When flow ceases in our meter, a steel float drops down a vertical rod onto a rubber buffer. Your part holds that buffer up. Its top face is the datum.

- Rod: 316, 15.88 mm diameter, ground and continuous. It passes through the part, which must stay fixed to it for life.
- Buffer: 35 mm outside, 15.5 mm bore, 25 mm long, standing on the datum face.
- Peak load: 3.3 kN downward, spread over the buffer's face.
- Liquid streams up past it at all times, water-based and corrosive, at up to 100 °C. Don't obstruct it more than needed; stay within 45 mm diameter.

Annual need: 2,000.

A plain ring does this. It is 36 mm across, so the 35 mm buffer is backed to its edge even when slightly off centre, and little more of the stream is blocked than by the buffer itself.

It is turned, drilled and parted from 316 bar. The same steel as the rod resists the liquid and lets the ring be welded on, which is the fixing for life that's asked for. The 16 mm bore slides over the ground rod with 0.12 mm of play.

At 8 mm thick, the shear in the steel around the bore is 3,300 / (π × 16 × 8) = 8 MPa, so the ring is far from its limit. The weld is more heavily loaded, as it alone passes the blow to the rod. It goes all round the underside, clear of the rubber. A 3 mm fillet has a throat of 2.1 mm and sees 3,300 / (π × 16 × 2.1) = 31 MPa, which 316 also bears with ease.

The lower outer edge has a 5 mm chamfer. It faces the oncoming liquid and guides it round the ring, while the top face stays flat for the rubber.

The model, in OpenSCAD:

```openscad
// Float stop. The lower buffer lies on z = 0.

$fn = 96;

stop_d = 36;
stop_t = 8;
stop_bore = 16;
stop_chamfer = 5;

rotate_extrude()
    polygon([
        [stop_bore / 2, -stop_t],
        [stop_d / 2 - stop_chamfer, -stop_t],
        [stop_d / 2, -stop_t + stop_chamfer],
        [stop_d / 2, 0],
        [stop_bore / 2, 0]
    ]);
```
